We need a fixed grab handle for the rear of a wheeled rehabilitation frame, one on each rear column. Two people use the rear and front handles together to lift the machine over door sills, which puts up to 300 N on each, in any direction.

Take the column's rear face as y = 0 and heights from the floor. The column is 50 mm wide. Its rear face is flat up to 897 mm, then curves forward on a 67.5 mm outer radius. A closed box begins 25 mm inboard of the column's middle line and stands 60 mm behind the rear face, from 781 to 945 mm high.

The handle must lie between 770 and 930 mm high and end within 80 mm of the column. Leave an opening of at least 85 × 40 mm for the hand. Indoor use, wiped daily. 400 a year.

Four fingers have to pass behind a bar that is also clear of the box beside it. I bend one piece of 22 × 1.5 mm S235 tube into a U, weld both ends to the column and powder coat it with the frame. A flat bar would need its edges rounded for the hand.

- The bar's middle line is 64 mm behind the column. That leaves 53 mm for the fingers and puts the outside at 75 mm. The box is 14 mm beside the bar, so the fingers hook behind it and cannot close round it.
- The legs are at 790 and 904 mm, which gives 92 mm of clear height.
- Both bends have a 35 mm radius, so one bending tool makes the piece. They also round off the opening: with the bar at 58 mm it would be only 78 mm high 40 mm behind the column, 7 mm short of the 85 mm asked. With the bar at 64 mm it is 87 mm high there.
- The upper leg lands where the column starts to curve. Cut square, it would leave a gap that grows to 2.3 mm at the top of the tube, too wide for a sound weld on a 1.5 mm wall. The upper leg is therefore cut 3 mm longer and ground to the column's curve before it is welded.

If one leg takes the whole 300 N, the moment is 300 × 0.064 = 19.2 N m. Over 464 mm³ that is 41 MPa.

CAD program (CadQuery, mm):

```python
"""Loop handle."""

import cadquery as cq

HANDLE_TUBE = (22, 1.5)
LOOP_Z, LOOP_OUT, LOOP_R = (790, 904), 64, 35
LOOP_STOCK = 3  # the upper leg is sawn off square, then ground to the column's curve
COLUMN_TOP, COLUMN_R = 965, 67.5  # of the column's outer face, where it bends forward

LOOP_LINE = (
    cq.Workplane("YZ")
    .moveTo(0, LOOP_Z[0])
    .lineTo(LOOP_R - LOOP_OUT, LOOP_Z[0])
    .tangentArcPoint((-LOOP_OUT, LOOP_Z[0] + LOOP_R), relative=False)
    .lineTo(-LOOP_OUT, LOOP_Z[1] - LOOP_R)
    .tangentArcPoint((LOOP_R - LOOP_OUT, LOOP_Z[1]), relative=False)
    .lineTo(LOOP_STOCK, LOOP_Z[1])
)

piece = (
    cq.Workplane("XZ", origin=(0, 0, LOOP_Z[0]))
    .circle(HANDLE_TUBE[0] / 2)
    .circle(HANDLE_TUBE[0] / 2 - HANDLE_TUBE[1])
    .sweep(LOOP_LINE)
)

# The column's side view from just below the upper leg, to which that leg is ground
below = LOOP_Z[1] - HANDLE_TUBE[0]
column = (
    cq.Workplane("YZ")
    .moveTo(0, below)
    .lineTo(2 * COLUMN_R, below)
    .lineTo(2 * COLUMN_R, COLUMN_TOP)
    .lineTo(COLUMN_R, COLUMN_TOP)
    .tangentArcPoint((0, COLUMN_TOP - COLUMN_R), relative=False)
    .close()
    .extrude(HANDLE_TUBE[0], both=True)
)

result = piece.cut(column)
```
